- This panel closes the left rear flank of a small one-seat multicopter, where a rotor arm leaves the cage.
- Positions: x to the left of the centre line, y rearward of the aircraft's middle, z above the ground.
- The arm is a 60 mm tube along x at y 825, z 662. A rubber collar of 71.4 mm on it, from x 152 to 178, must close the panel's opening.
- Bosses tapped M5 point outward from a 35 mm rail at (195, 500, 674) and (143, 740, 703), and from an upright 30 mm post at (131, 825, 606).
- A lower side panel ends at y 312; leave a gap to it.
- The arm's loads must not reach the panel. It sees wind at 45 km/h, sun and rain.
- Body-sized press tools and laminating are not available. Yearly need: 100.

A one-sided mould is the tool this volume allows, so the cover is thermoformed from ABS, with a 2.5 mm wall, then trimmed, drilled and painted.

It spans y 335 to 925 and z 552 to 886, enough to hide the rail, most of the post and the arm's root. The surface bends along a softly rounded crease 10 mm above the rail's axis. The crease stiffens a thin sheet that only three screws hold. A shallow blister, 24 mm high, swells over the arm's root.

The arm passes through a 72 mm hole. That leaves 0.3 mm all round the collar and 6 mm round the tube, so the arm can flex without loading the sheet. On the arm's axis the skin lies at about x 164, but it slants across the hole: the rim's outer face runs from about x 153 at the lower rear to 176 at the upper front. That is within the collar's barrel by only 1 to 2 mm at each end, so the collar must sit at its stated place.

The three M5 screws pass through 6 mm holes. Trimmed corners are rounded to 6, so that cracks do not start there.

CAD program (build123d, mm):

```python
"""Rear cover left."""

import math
from bisect import bisect
from functools import cache
from itertools import accumulate
from build123d import *

ARM_Y = 825
FRONT_Z, REAR_Z = 458, 662  # arm axes above the ground
FOLD_X = 460  # joint faces of the arm hinges
ARM_D = 60
STUB_WALL = 6
SOCKET_END = 30
MAIN, POST, BRACE, TUBE_WALL = 35, 30, 25, 2
HOOP_X, FLOOR_X, FLOOR_Z, SKID_X = 112, 205, 165, 325
NOSE_Y, TAIL_Y, END_TUBE = -990, 890, 266  # the two short tubes on which hoops and waist rails end
WAIST_RISE = 52  # waist rails above the arm axes
WAIST_SLOPE = (REAR_Z - FRONT_Z) / (2 * ARM_Y)
waist_z = lambda y: (FRONT_Z + REAR_Z) / 2 + WAIST_RISE + WAIST_SLOPE * y
RAILS = {  # diameter, corners of the left one, bend radii
    "Hoop": (MAIN, [(HOOP_X, NOSE_Y, waist_z(NOSE_Y)), (HOOP_X, -590, 822), (HOOP_X, 264, 1270), (HOOP_X, TAIL_Y, waist_z(TAIL_Y))], [1200, 760]),
    "Waist rail": (MAIN, [(x, y, waist_z(y)) for x, y in ((104, NOSE_Y), (290, 60), (110, TAIL_Y))], [1500]),
    "Floor rail": (MAIN, [(112, -906, 239), (FLOOR_X, -500, FLOOR_Z), (FLOOR_X, 345, FLOOR_Z), (125, 865, 588)], [150, 150]),
    "Skid": (POST, [(SKID_X, 430, POST / 2), (SKID_X, -722, POST / 2), (SKID_X, -822, 170)], [120]),
}
BARS = {  # tubes that run across: diameter, wall, y, z, length
    "Front arm tube": (ARM_D, STUB_WALL, -ARM_Y, FRONT_Z, 2 * (FOLD_X - SOCKET_END)),
    "Rear arm tube": (ARM_D, STUB_WALL, ARM_Y, REAR_Z, 2 * (FOLD_X - SOCKET_END)),
    "Nose tube": (MAIN, TUBE_WALL, NOSE_Y, waist_z(NOSE_Y), END_TUBE),
    "Tail tube": (MAIN, TUBE_WALL, TAIL_Y, waist_z(TAIL_Y), END_TUBE),
}
FRONT_PILLAR_Y = -640
REAR_PILLAR_Y = 340
SIDE_MEMBERS = {  # diameter, and what each end is notched to, at which y of a rail or x of a bar
    "Front post": (POST, ("Floor rail", -ARM_Y), ("Front arm tube", 131)),
    "Rear post": (POST, ("Floor rail", ARM_Y), ("Rear arm tube", 131)),
    "Front riser": (POST, ("Front arm tube", 133), ("Waist rail", -ARM_Y)),
    "Rear riser": (POST, ("Rear arm tube", 124), ("Waist rail", ARM_Y)),
    "Nose diagonal": (BRACE, ("Floor rail", -765), ("Waist rail", -650)),
    "Knee diagonal": (BRACE, ("Floor rail", -200), ("Waist rail", -580)),
    "Hip diagonal": (BRACE, ("Floor rail", -120), ("Waist rail", 195)),
    "Back post": (POST, ("Floor rail", 105), ("Waist rail", 285)),
    "Tail diagonal": (BRACE, ("Floor rail", 500), ("Waist rail", 365)),
    "Front pillar": (POST, ("Waist rail", FRONT_PILLAR_Y), ("Hoop", FRONT_PILLAR_Y)),
    "Rear pillar": (POST, ("Waist rail", REAR_PILLAR_Y), ("Hoop", REAR_PILLAR_Y)),
}
NOTCH_PLAY = 0.5
SKIN = 2.5  # wall of panels and windscreen
CREASE_RISE, CREASE_R = 10, 14  # the flank's crease above the waist rail, and its rounding
FLANK_WIDTH = [(-1300, 140), (-1020, 149), (-825, 166), (-650, 194), (-450, 229), (-200, 273), (-60, 289), (80, 291), (220, 280), (350, 258), (500, 225), (700, 182), (950, 132)]  # y, x at the crease
FLANK_TUCK = [(-1300, 0.08), (-850, 0.04), (-650, -0.005), (-480, -0.025), (-350, 0.025), (-150, 0.095), (80, 0.12), (350, 0.05), (600, 0.04), (950, 0.01)]  # y, slope below it
FLANK_LEAN = [(-1300, 0.15), (-850, 0.17), (-620, 0.2), (-450, 0.33), (-200, 0.6), (100, 0.6), (400, 0.27), (700, 0.12), (950, 0.02)]  # y, slope above it
UNDERLAP = SKIN + 0.5  # black panels and windscreen lie this far inside the red skin
SEAM_Y = -872
ARM_HOLE, TRIM_R = 72, 6
COVER_OUTLINE = [(450, 892), (350, 756), (335, 680), (412, 552), (632, 581), (905, 583), (925, 690), (905, 765), (800, 780), (684, 822), (607, 791), (490, 789)]
BLISTER = (830, 735, 130, 70, 24)  # over the rear arm's root: y, z, their spreads, height
NOSE_TIP = [(150, -1072), (270, -1120), (420, -1186), (520, -1222), (700, -1280)]  # z, y of the prow
NOSE_ROUND, NOSE_FULL, NOSE_EDGE = 190, 2.3, 6  # length and fullness of its rounding in plan; radius of its edges
DECK, HORN, BELLY = (-935, 552, 0.527), (-911, 601, 0.8), (-833, 199, -0.225)  # y, z, slope of the nose's top, of the ridges over the hoops, and of its underside
HORN_FOOT, HORN_TOP = 58, 106  # x where a ridge leaves the deck and where it is at full height
SCREEN_TOP, SCREEN_FOOT, SCREEN_HEM, SCREEN_R = -622, -945, 533, 22  # y of its two ends, z of its lower edge, shoulder
ROOF_RISE, ROOF_CROWN, ROOF_EDGE, ROOF_SKIRT = 27, 6, 134, 1.35  # above the hoops' axes; half width of the top; slope of the skirts
FIXINGS = {  # the screws of each panel's left side: tube, and y on a rail or z on a post
    "Liner": [("Floor rail", -400), ("Floor rail", -50), ("Hip diagonal", 520), ("Back post", 560), ("Back post", 300)],
    "Side panel": [("Waist rail", -140), ("Front post", 370), ("Front post", 280)],
    "Rear cover": [("Waist rail", 500), ("Waist rail", 740), ("Rear post", 606)],
    "Windscreen": [("Hoop", -848), ("Front pillar", 662), ("Front pillar", 606)],  # the last holds the side panel too
    "Nose": [("Hoop", -944), ("Floor rail", -888)],
    "Roof": [("Hoop", -206), ("Hoop", 130), ("Hoop", 385)],
}
HEM_SCREW = (-846, 542)  # y, z: over the front arm a screw and nut join side panel and windscreen


def rod(d, start, way, length):
    return Solid.make_cylinder(d / 2, length, Plane(start, z_dir=way))


def largest(shape):
    return max(shape.solids(), key=lambda solid: solid.volume)


def handed(v, side):
    return Vector(side * v.X, v.Y, v.Z)


def outline(points, radius=0):
    """A face through these corners, all rounded."""
    with BuildSketch(mode=Mode.PRIVATE) as face:
        area = sum(a[0] * b[1] - b[0] * a[1] for a, b in zip(points, [*points[1:], points[0]]))
        Polygon(*(points if area > 0 else points[::-1]), align=None)
        if radius:
            fillet(face.vertices(), radius)
    return face.sketch.face()


def prism(face, plane, start, end):
    return Solid.extrude(plane.offset(start) * face, plane.z_dir * (end - start))


def steps(a, b, count):
    return [a + (b - a) * k / count for k in range(count + 1)]


def through(rows, place):
    """The smooth curve through rows of (place, value)."""
    k = min(max(bisect([row[0] for row in rows], place) - 1, 0), len(rows) - 2)
    slope = lambda i: (lambda a, b: (b[1] - a[1]) / (b[0] - a[0]))(rows[max(i - 1, 0)], rows[min(i + 1, len(rows) - 1)])
    h = rows[k + 1][0] - rows[k][0]
    t = (place - rows[k][0]) / h
    return (1 - t) ** 2 * ((1 + 2 * t) * rows[k][1] + t * h * slope(k)) + t * t * ((3 - 2 * t) * rows[k + 1][1] + (t - 1) * h * slope(k + 1))


def ramp(t, r):
    """Nothing below zero and t above it, with the corner rounded."""
    return (t + math.hypot(t, r)) / 2


def ease(t):
    t = min(max(t, 0), 1)
    return t * t * (3 - 2 * t)


def lofted(surface, us, vs, depth, inward):
    """The solid behind surface(u, v), lofted through the rows us and vs at depth under it."""
    normal = lambda u, v: (surface(u + 1e-3, v) - surface(u - 1e-3, v)).cross(surface(u, v + 1e-3) - surface(u, v - 1e-3)).normalized()
    sink = depth * math.copysign(1, normal(us[len(us) // 2], vs[len(vs) // 2]).dot(Vector(inward)))
    middle = [surface(us[len(us) // 2], v) for v in vs]
    run = [0, *accumulate((b - a).length for a, b in zip(middle, middle[1:]))]
    rows = [Wire([Edge.make_spline([surface(u, v) + normal(u, v) * sink for v in vs], parameters=run)]) for u in us]
    return Solid.extrude(Shell.make_loft(rows).face(), Vector(inward) * (1 + depth / 100))


def flank(y, z):
    """Half the width of the red skin."""
    over = z - waist_z(y) - CREASE_RISE
    return through(FLANK_WIDTH, y) - through(FLANK_TUCK, y) * ramp(-over, CREASE_R) - through(FLANK_LEAN, y) * ramp(over, CREASE_R)


def flank_body(front, rear, overs, depth, swell=lambda y, z: 0):
    surface = lambda y, over: (lambda z: Vector(flank(y, z) + swell(y, z), y, z))(waist_z(y) + CREASE_RISE + over)
    return lofted(surface, steps(front, rear, 18), overs, depth, (-260, 0, 0))


CREASE_ROWS = [-90, -55, -32, -18, -9, 0, 9, 18, 32, 55, 90]


@cache
def side_body(depth):
    return flank_body(-930, 0, [-460, -380, -300, -220, -150, *CREASE_ROWS, 130, 170], depth)


@cache
def liner_body(depth):
    return flank_body(-680, 380, [-560, -470, -380, -300, -220, -150, *CREASE_ROWS], UNDERLAP + depth)


@cache
def cover_body(depth):
    y0, z0, along, up, high = BLISTER
    return flank_body(280, 980, [-220, -170, -130, *CREASE_ROWS, 125, 160, 200, 250, 300], depth, lambda y, z: high * math.exp(-(((y - y0) / along) ** 2) - ((z - z0) / up) ** 2))


def slope_z(line, y):
    return line[1] + line[2] * (y - line[0])


def ridge(x):
    return ease((abs(x) - HORN_FOOT) / (HORN_TOP - HORN_FOOT))


@cache
def prow_body(depth):
    """The nose's wall, from one flank round to the other."""
    def surface(z, t):
        start = through(NOSE_TIP, z) + NOSE_ROUND
        if abs(t) >= 1:
            y = start + (abs(t) - 1) * (SEAM_Y + 90 - start)
            return Vector(math.copysign(flank(y, z), t), y, z)
        a = t * math.pi / 2
        r = (abs(math.sin(a)) ** NOSE_FULL + math.cos(a) ** NOSE_FULL) ** (-1 / NOSE_FULL)
        y = start - NOSE_ROUND * r * math.cos(a)
        return Vector(flank(y, z) * r * math.sin(a), y, z)
    return lofted(surface, steps(160, 720, 20), [-2, -1.75, -1.5, -1.3, -1.14, *steps(-1, 1, 24), 1.14, 1.3, 1.5, 1.75, 2], depth, (0, 600, 0))


@cache
def nose_body(depth):
    top = lambda y, x: Vector(x, y, slope_z(DECK, y) + ridge(x) * ramp(slope_z(HORN, y) - slope_z(DECK, y), 4))
    half = [15, 35, *steps(HORN_FOOT - 6, HORN_TOP + 6, 10), 124, 145, 170, 200]
    deck = lofted(top, steps(-1250, -780, 24), [-x for x in half[::-1]] + half, depth, (0, 0, -700))
    belly = Plane((0, *BELLY[:2]), (1, 0, 0), (0, -BELLY[2], 1)).offset(depth)
    body = largest((prow_body(depth) & deck).split(belly, Keep.TOP).split(Plane.XZ.offset(-SEAM_Y - 30 - depth), Keep.TOP))
    return body.fillet(NOSE_EDGE - depth, [edge for edge in body.edges() if edge.center().Y < SEAM_Y])


@cache
def screen_body(depth):
    """The windscreen: a dished top between the hoops, shoulders, and cheeks that lie inside the red skin."""
    def surface(y, t):
        high = slope_z(HORN, y) - 4.5
        dish = (y - SCREEN_TOP) / (DECK[0] - SCREEN_TOP)
        top = lambda x: high + (1 - ease((abs(x) - HORN_FOOT + 6 + 40 * (1 - dish)) / (HORN_TOP - HORN_FOOT + 12 + 40 * (1 - dish)))) * (5 - 40 * ramp(dish, 0.2))
        cheek = lambda z: flank(y, z) - UNDERLAP - 0.1
        side, t = math.copysign(1, t), abs(t)
        a, b, c = Vector(cheek(high) - SCREEN_R, y, top(cheek(high) - SCREEN_R)), Vector(cheek(high), y, high), Vector(cheek(high - SCREEN_R), y, high - SCREEN_R)
        if t <= 1:
            return Vector(side * a.X * t, y, top(a.X * t))
        if t <= 2:
            return handed(a * (2 - t) ** 2 + b * (2 * (t - 1) * (2 - t)) + c * (t - 1) ** 2, side)
        z = c.Z + (t - 2) * (SCREEN_HEM - 60 - c.Z)
        return Vector(side * (cheek(z) if z > SCREEN_HEM else cheek(SCREEN_HEM) + 0.15 * (SCREEN_HEM - z)), y, z)
    half = [*steps(0.1, 0.9, 8), 0.96, *steps(1.05, 1.95, 6), 2.04, 2.12, 2.25, 2.45, 2.65, 2.82, 3]
    return lofted(surface, steps(SCREEN_FOOT - 25, SCREEN_TOP + 45, 12), [-t for t in half[::-1]] + [0] + half, depth, (0, 0, -500))


def roof_arc():
    return course("Hoop").edges().filter_by(GeomType.CIRCLE).sort_by(Axis.Y)[-1]


@cache
def roof_body(depth):
    arc = roof_arc()

    def surface(y, x):
        r = arc.radius + ROOF_RISE + ROOF_CROWN * (1 - (x / 125) ** 2) - ROOF_SKIRT * ramp(abs(x) - ROOF_EDGE, 10)
        return Vector(x, y, arc.arc_center.Z + math.sqrt(r * r - (y - arc.arc_center.Y) ** 2))
    half = [25, 65, 95, 112, *steps(ROOF_EDGE - 12, ROOF_EDGE + 12, 6), 156, 172, 195, 225]
    return lofted(surface, steps(-290, 515, 14), [-x for x in half[::-1]] + half, depth, (0, 0, -400))


PANELS = {"Liner": (liner_body, SKIN), "Side panel": (side_body, SKIN), "Rear cover": (cover_body, SKIN), "Windscreen": (screen_body, SKIN), "Nose": (nose_body, SKIN), "Roof": (roof_body, SKIN)}


@cache
def fixings(panel):
    """Each screw of a panel's left side: its tube, the point on the tube's axis, the way out, and how far it is to the panel."""
    body, wall = PANELS[panel]
    found = []
    for host, station in FIXINGS[panel]:
        centre = node(host, station)[0]
        _, inner, _ = body(wall).shell().distance_to_with_closest_points(centre)
        found.append((host, centre, (inner - centre).normalized(), (inner - centre).length))
    return found


@cache
def hem_screw():
    """The point on the left side panel, the way out, and how thick the two sheets are there."""
    near = Vector(flank(*HEM_SCREW) + 2, *HEM_SCREW)
    _, point, _ = side_body(0).shell().distance_to_with_closest_points(near)
    return point, (near - point).normalized(), screen_body(SKIN).shell().distance_to(point)


def screw_holes(panel):
    """Point outside, and way in, of each clearance hole."""
    mine = [(centre + way * reach, way) for _, centre, way, reach in fixings(panel) + (fixings("Windscreen")[-1:] if panel == "Side panel" else [])]
    if panel in ("Side panel", "Windscreen"):
        point, way, grip = hem_screw()
        mine.append((point - way * grip, way))
    sides = (1, -1) if panel in ("Windscreen", "Nose", "Roof") else (1,)
    return [(handed(point + way * 8, side), handed(-way, side)) for side in sides for point, way in mine]


def shell_of(panel, keep=None, windows=()):
    body, wall = PANELS[panel]
    with BuildPart() as shell:
        add(body(0) & keep if keep else body(0))
        add(body(wall), mode=Mode.SUBTRACT)
        for window in windows:
            add(window, mode=Mode.SUBTRACT)
        add([rod(6, start, inward, 12) for start, inward in screw_holes(panel)], mode=Mode.SUBTRACT)
    return largest(shell.part)


def arm_hole(y, z):
    return Pos(y, z) * Face(Wire.make_circle(ARM_HOLE / 2))


def cover_face():
    return outline(COVER_OUTLINE, TRIM_R).cut(arm_hole(ARM_Y, REAR_Z)).faces()[0]


@cache
def make_rear_cover_left():
    return shell_of("Rear cover", prism(cover_face(), Plane.YZ, 100, 300))


@cache
def course(rail):
    """A rail's centre line: straights and arcs."""
    corners, edges = [Vector(p) for p in RAILS[rail][1]], []
    start = corners[0]
    for a, b, c, radius in zip(corners, corners[1:], corners[2:], RAILS[rail][2]):
        u, v = (b - a).normalized(), (c - b).normalized()
        reach = radius * math.tan(math.radians(u.get_angle(v)) / 2)
        edges += [Edge.make_line(start, b - u * reach), Edge.make_tangent_arc(b - u * reach, u, b + v * reach)]
        start = b + v * reach
    return Wire([*edges, Edge.make_line(start, corners[-1])])


@cache
def node(host, station):
    """Point, direction, diameter and hole saw of a tube: at y on a rail, at x on a bar, at z on a side member."""
    if host in BARS:
        d, _, y, z, _ = BARS[host]
        return Vector(station, y, z), Vector(1, 0, 0), d, d
    if host in SIDE_MEMBERS:
        d, a, b = SIDE_MEMBERS[host][0], *(node(*end)[0] for end in SIDE_MEMBERS[host][1:])
        return a + (b - a) * ((station - a.Z) / (b.Z - a.Z)), (b - a).normalized(), d, d
    edge = next(e for e in course(host).edges() if ((e @ 0).Y - station) * ((e @ 1).Y - station) <= 1e-6)
    low, high = (0, 1) if (edge @ 0).Y < (edge @ 1).Y else (1, 0)
    for _ in range(30):
        low, high = (low, (low + high) / 2) if (edge @ ((low + high) / 2)).Y > station else ((low + high) / 2, high)
    d = RAILS[host][0]
    return edge @ low, edge % low, d, d + NOTCH_PLAY * (edge.geom_type != GeomType.LINE)


result = make_rear_cover_left()
```
